This is the fixed core of a direct-drive propeller motor. Heights run from its mounting face toward the propeller.

- **Below:** a seat with a 44 mm pilot recess, 2.5 mm deep, and four M6 screws on a 55 mm circle, reaching 10 mm in.
- **Bearings:** two 6003 (17 × 35 × 10), at heights 6 to 16 and 34 to 44. The lower one locates the shaft both ways, with a 1.5 mm circlip available; the upper one floats on a wave washer 1.7 mm high.
- **Stator:** bore 72 mm, outside 110 mm, heights 14 to 40, bonded on. Its windings, 41.5 to 52.5 mm from the axis, reach from height 9.5 to 44.5. Its leads leave on one side, from a block 17 mm wide, 43 to 51 mm from the axis, at heights 3 to 10.
- **Turning parts:** a magnet ring 119 mm inside and 125 mm outside, down to height 10; the bell's underside at 46, with windows from 32 to 55 mm from the axis.

Thrust is 330 N either way, and torque peaks at 20 N m. Cooling air must pass through. Rain and dust; 180 a year.

Bearings and stator must share one axis, or the air gap varies. So I turn their seats from 6061-T6 bar, and mill the rest afterwards.

The lower bearing seat is 34.98 mm, a press fit, between a shoulder and a circlip groove; one takes thrust upward and the other downward. The upper seat is 35.02 mm, so that bearing can slide on its washer. A 43.94 mm pilot centres the base on its mount.

The stator sits on a 71.95 mm barrel. At 20 N m its bond carries 556 N on 5,880 mm², or 0.09 MPa, so it needs no key.

A ring-shaped well, 42 to 66 mm across, is milled down to height 12. It takes out weight, and leaves 3 mm of wall under the stator and about 3.5 mm round the bearings. The four M6 threads come up through its floor.

A 122 mm skirt, 2.5 mm thick, shields the motor from below. Eleven 14 mm vents let air through, and a 20 mm notch takes the place of a twelfth for the leads.

Where the motor stands propeller up, rain falls into the well through the bell's windows. The screws plug the threads in its floor, so a closed well would hold up to 57 ml. Two 5 mm holes, drilled inward through its outer wall at height 10.5, let the water out above the vents on either side of the notch. To leave 1 mm of metal under the stator's shoulder, they open only 1 mm above the floor, so they run on 3 mm past the wall and open the floor too. About 0.2 ml stays, over the screws' ends.

The model, in CadQuery:

```python
"""Motor base."""

import cadquery as cq

MOTOR_PCD = 55
MOTOR_PILOT = 44
BEARING_D = 35
BEARING_W = 10
SEAT_D = BEARING_D - 0.02
FLOAT_D = BEARING_D + 0.02
WAVE_H = 1.7
CIRCLIP_GROOVE = (37, 1.6)
LOW_BEARING, TOP_BEARING = 6, 34
STATOR_BORE = 72
STATOR_Z = 14
STATOR_H = 26
BELL_Z = TOP_BEARING + BEARING_W


def chamfered(profile):
    """The corners (r, z) of a turned profile that is given as (diameter, z) or (diameter, z, chamfer)."""
    points, out = [cq.Vector(p[0] / 2, p[1]) for p in profile], []
    for k, p in enumerate(points):
        c = profile[k][2] if len(profile[k]) > 2 else 0
        ends = [p + (q - p).normalized() * c for q in (points[k - 1], points[(k + 1) % len(points)])] if c else [p]
        out += [(round(e.x, 4), round(e.y, 4)) for e in ends]
    return out


def turned(profile):
    """Revolves a profile about z."""
    return cq.Workplane("XZ").polyline(chamfered(profile)).close().revolve(360, (0, 0, 0), (0, 1, 0))


SKIRT_D, SKIRT_Z, SKIRT_TOP, STATOR_TOP = 122, 3, 5.5, STATOR_Z + STATOR_H
BASE_WELL, WELL_FLOOR = (42, 66), 12
MOTOR_BASE = [(SEAT_D, -2, 0.5), (MOTOR_PILOT - 0.06, -2, 0.5), (MOTOR_PILOT - 0.06, 0), (72, 0), (72, SKIRT_Z), (SKIRT_D, SKIRT_Z, 1), (SKIRT_D, SKIRT_TOP, 0.5), (76, SKIRT_TOP), (76, STATOR_Z), (STATOR_BORE - 0.05, STATOR_Z),
              (STATOR_BORE - 0.05, STATOR_TOP, 0.8), (BASE_WELL[0], STATOR_TOP), (BASE_WELL[0], BELL_Z, 0.5), (FLOAT_D, BELL_Z, 0.5), (FLOAT_D, TOP_BEARING - WAVE_H), (28, TOP_BEARING - WAVE_H),
              (28, LOW_BEARING + BEARING_W), (SEAT_D, LOW_BEARING + BEARING_W), (SEAT_D, LOW_BEARING), (CIRCLIP_GROOVE[0], LOW_BEARING), (CIRCLIP_GROOVE[0], LOW_BEARING - CIRCLIP_GROOVE[1]), (SEAT_D, LOW_BEARING - CIRCLIP_GROOVE[1])]
LEAD_NOTCH = (-41, 20)  # where the three phases leave, and how wide
DRAIN_D, DRAIN_Z = 5, 10.5  # two holes let rain out of the well; they run on into its floor

well = (
    cq.Workplane("XY", origin=(0, 0, WELL_FLOOR))
    .circle(BASE_WELL[1] / 2)
    .circle(BASE_WELL[0] / 2)
    .extrude(STATOR_TOP - WELL_FLOOR)
)
notch = (
    cq.Workplane("XY")
    .box(40, LEAD_NOTCH[1], 2 * SKIRT_TOP)
    .edges("|Z")
    .fillet(4.5)
    .translate((LEAD_NOTCH[0] - 20, 0, 0))
)
motor_holes = cq.Workplane("XY").polarArray(MOTOR_PCD / 2, 45, 360, 4).circle(6 / 2).extrude(WELL_FLOOR)
skirt_holes = (
    cq.Workplane("XY", origin=(0, 0, SKIRT_Z))
    .polarArray(49, -150, 300, 11)
    .circle(14 / 2)
    .extrude(SKIRT_TOP - SKIRT_Z)
)
drain = cq.Workplane("YZ", origin=(30, 0, DRAIN_Z)).circle(DRAIN_D / 2).extrude(10)

base = turned(MOTOR_BASE).cut(well).cut(notch).cut(motor_holes).cut(skirt_holes)
for angle in (-150, 150):
    base = base.cut(drain.rotate((0, 0, 0), (0, 0, 1), angle))

result = base
```
